A lab cart has a plywood deck on a welded steel frame. Two long rails run down its middle, and this part ties them together and holds the deck down between them.

- The rails are 25 mm square steel tube, level with each other; their facing sides are 250 mm apart.
- The deck lies on top of the rails and should rest on this part too.
- Halfway between the rails the deck has a 3.4 mm pilot hole, 21.5 mm deep, in its underside. It takes a 4.8 x 22 tapping screw with a 9.1 mm head, driven from below. Nothing may show on top.
- A person may put 700 N on the deck right above the middle.
- Indoor use, sometimes damp.
- 15 a year.

The part has to be as high as the rails and fill a 250 mm gap, so I cut it from the rails' own stock: 25 x 25 x 1.5 square tube in S235, sawn square and welded in. The deck then rests on one level.

A 22 mm screw can't reach through 25 mm of tube. Its head therefore sits inside, against the top wall, which has a 5.5 mm hole. The bottom wall has a 10.5 mm hole in line, wide enough for the 9.1 mm head and the driver. With 1.5 mm of steel under the head, 20.5 mm of screw goes into the wood.

Both holes lie where bending is greatest. Taken as simply supported, 700 N in the middle gives 700 x 250 / 4 = 44 N m. The drilled section has about 0.7 cm³, so the stress is about 63 MPa against a yield of 235.

The model, in FreeCAD:

```python
"""Middle cross tube."""

import FreeCAD as App
import Part
from FreeCAD import Vector

CLEAR = {3: 3.4, 4: 4.5, 5: 5.5, 6: 6.6, 8: 9}  # clearance holes for metric screws
TUBE, TUBE_WALL, TUBE_R = 25, 1.5, 2
FRAME_W, WHEEL_BAY = 700, 175
OUTER_X = (FRAME_W - TUBE) / 2
INNER_X = OUTER_X - TUBE - WHEEL_BAY
MIDDLE_BAY = 2 * INNER_X - TUBE
ACCESS = 10.5  # lets a screw's head and the driver into the tube


def rounded_bar(length, size, radius):
    bar = Part.makeBox(length, size, size, Vector(-length / 2, -size / 2, -size / 2))
    long_edges = [e for e in bar.Edges if e.BoundBox.XLength > length / 2]
    return bar.makeFillet(radius, long_edges)


def square_tube(length):
    outer = rounded_bar(length, TUBE, TUBE_R)
    inner = rounded_bar(length, TUBE - 2 * TUBE_WALL, TUBE_R - TUBE_WALL)
    return outer.cut(inner)


length = MIDDLE_BAY

tube = square_tube(length)

# for a deck screw: access from below, clearance hole in the top wall
access = Part.makeCylinder(ACCESS / 2, TUBE / 2 + 1, Vector(0, 0, -TUBE / 2 - 1))
screw = Part.makeCylinder(CLEAR[5] / 2, TUBE / 2 + 1, Vector(0, 0, 0))
tube = tube.cut(access).cut(screw)

result = tube
Part.show(result)
```
